Each end of a busbar housing is a shallow tray. A block in it carries the cover of the next joint and holds the joint's side plates. Datum: centre of the block on the tray floor; y across the tray, z up.
- Tray: 133 mm between lips that rise 25 mm above the floor.
- Joint cover: rests at z = 25, with M6 screws from above at y = ±56.
- Tray: held by M6 screws from below on the same two axes, reaching 12 mm in.
- Side plates: flat against the end face, 14 mm from those axes, with M6 screws at y = ±31, z = 15, reaching 9.5 mm in. A push on a plate pulls each by up to about 660 N.
- No water may pass through the side plates' screw holes.
- All screws must bond electrically.
- Indoors, warm, IP65 joint.
- 8,000 a year, one shape for every end.

Six threaded connections in two directions, 8,000 times a year, suit a pressure die-casting in A380. The block is 132 mm long, 28 wide and 25 high, which fills the tray and puts the screw axes in its middle.

Solid metal would cast badly, so it is cored from above to long walls of 2.2 mm at the rim and a 3 mm floor. The ends are 8 mm thick, with recesses cored behind the lips. Upright bosses of 14 mm carry one M6 thread right through; the lower screw uses 12 mm and leaves 13 for the upper.

The plates' threads lie in 13 mm bosses joined to the floor and ribbed to the rim. They are drilled 17.5 mm deep and stay blind. A dimple behind each and a relief below thin the metal there.

The ends have 1° of draft and the pockets 2°. Slides form the long faces square, so the plates seat flat. Threads and seats are masked from the paint, to bond.

CAD program (CadQuery, mm):

```python
"""End block."""

import math
import cadquery as cq

BAR_H = 60
FILM = 0.5  # insulation round each busbar: two layers of 0.25 polyester, class B
EDGE_LINER_T = 0.25
STACK_H = BAR_H + 2 * FILM
HEIGHT = 120
ROOM_H = STACK_H + 2 * EDGE_LINER_T + 0.5  # between the housing's upper and lower trays, with 0.5 to spare over the insulated busbars
COVER_H = (HEIGHT - ROOM_H) / 2
COVER_T = 4  # the tray's floor
BLOCK_L, BLOCK_W, BLOCK_H = 132, 28, COVER_H - COVER_T
BLOCK_WALL, BLOCK_END, BLOCK_FLOOR, RIB_T = 2.2, 8, 3, 2.2
DRAFT_OUT, DRAFT_IN, BLOCK_R = 1, 2, 1
BOSS_D, BOSS_Y = 14, 56  # upright bosses: M6 (ISO 261) for the block's bolts and the joint cover's
LUG_D, LUG_Y, LUG_Z = 13, 31, 15  # lying bosses for the joint plates
LUG_TAP, LUG_DRILL = 15.5, 17.5  # blind, so that no water passes into the joint
DIMPLE_D, DIMPLE_DEPTH = 7, 6  # cored in the back of each lying boss
RELIEF_L, RELIEF_W, RELIEF_H, RELIEF_DRAFT = 21, 8, 8.5, 4  # cored from below under each lying boss
RECESS_L, RECESS_DEPTH, RECESS_H = 23, 4, 22.5  # in each end, behind the tray's lip
BOLT_D = 6
BOLT_PITCH = 1


def lug(y):
    """A lying boss, carried down to the floor, with its rib on top."""
    plane = cq.Workplane("YZ", origin=(0, y, LUG_Z))
    r, a = LUG_D / 2, math.radians(DRAFT_IN)
    crown_y, crown_z = r * math.cos(a), r * math.sin(a)
    foot_y, foot_z = crown_y + LUG_Z * math.sin(a), crown_z - LUG_Z * math.cos(a)
    boss = (
        plane.moveTo(crown_y, crown_z)
        .threePointArc((0, r), (-crown_y, crown_z))
        .lineTo(-foot_y, foot_z)
        .lineTo(foot_y, foot_z)
        .close()
        .extrude(BLOCK_W, both=True)
    )
    rib_h = BLOCK_H - LUG_Z
    foot = RIB_T + 2 * rib_h * math.tan(a)
    rib = (
        cq.Workplane("YZ", origin=(0, y, LUG_Z))
        .polyline([(-foot / 2, 0), (foot / 2, 0), (RIB_T / 2, rib_h), (-RIB_T / 2, rib_h)])
        .close()
        .extrude(BLOCK_W, both=True)
    )
    return boss.union(rib)


def block_pockets():
    """The room that the die's core leaves in an end block."""
    depth = BLOCK_H - BLOCK_FLOOR
    bosses = (
        cq.Workplane("XY", origin=(0, 0, BLOCK_FLOOR))
        .polarArray(BOSS_Y, 90, 360, 2)
        .circle(BOSS_D / 2 + depth * math.tan(math.radians(DRAFT_IN)))
        .extrude(depth, taper=DRAFT_IN)
    )
    core = (
        cq.Workplane("XY", origin=(0, 0, BLOCK_H))
        .rect(BLOCK_W - 2 * BLOCK_WALL, BLOCK_L - 2 * BLOCK_END)
        .extrude(-depth, taper=DRAFT_IN)
        .cut(bosses)
        .cut(lug(-LUG_Y))
        .cut(lug(LUG_Y))
    )
    return [
        cq.Workplane(obj=pocket)
        .edges()
        .filter(lambda edge: edge.Center().z < BLOCK_H - BLOCK_R)
        .fillet(BLOCK_R)
        for pocket in core.solids().vals()
    ]


def rounded_core(length, width, height, taper):
    """A drafted core that stands on the block's underside, rounded at its top."""
    outline = cq.Sketch().rect(length, width).vertices().fillet(2 * BLOCK_R)
    return (
        cq.Workplane("XY")
        .placeSketch(outline)
        .extrude(height, taper=taper)
        .faces(">Z")
        .edges()
        .fillet(BLOCK_R)
    )


def block_casting():
    """The end block before drilling. Slides form its long faces square, for the joint plates."""
    top = BLOCK_L / 2
    bottom = top - BLOCK_H * math.tan(math.radians(DRAFT_OUT))
    body = (
        cq.Workplane("YZ")
        .polyline([(-bottom, 0), (bottom, 0), (top, BLOCK_H), (-top, BLOCK_H)])
        .close()
        .extrude(BLOCK_W / 2, both=True)
    )
    for pocket in block_pockets():
        body = body.cut(pocket)

    relief = rounded_core(RELIEF_L, RELIEF_W, RELIEF_H, RELIEF_DRAFT)
    recess = rounded_core(RECESS_L, 2 * RECESS_DEPTH, RECESS_H, DRAFT_IN)
    for side in (-1, 1):
        body = body.cut(relief.translate((0, side * LUG_Y, 0)))
        body = body.cut(recess.translate((0, side * BLOCK_L / 2, 0)))

    dimples = (
        cq.Workplane("YZ", origin=(BLOCK_W / 2, 0, LUG_Z))
        .pushPoints([(-LUG_Y, 0), (LUG_Y, 0)])
        .circle(DIMPLE_D / 2)
        .extrude(-DIMPLE_DEPTH, taper=RELIEF_DRAFT)
    )
    return body.cut(dimples)


top_plane = cq.Workplane("XY", origin=(0, 0, BLOCK_H))
joint_plane = cq.Workplane(cq.Plane(origin=(-BLOCK_W / 2, 0, LUG_Z), xDir=(0, 1, 0), normal=(-1, 0, 0)))

result = (
    block_casting()
    .copyWorkplane(top_plane)
    .pushPoints([(0, -BOSS_Y), (0, BOSS_Y)])
    .hole(BOLT_D)
    .copyWorkplane(joint_plane)
    .pushPoints([(-LUG_Y, 0), (LUG_Y, 0)])
    .cboreHole(BOLT_D - BOLT_PITCH, BOLT_D, LUG_TAP, LUG_DRILL)
)
```
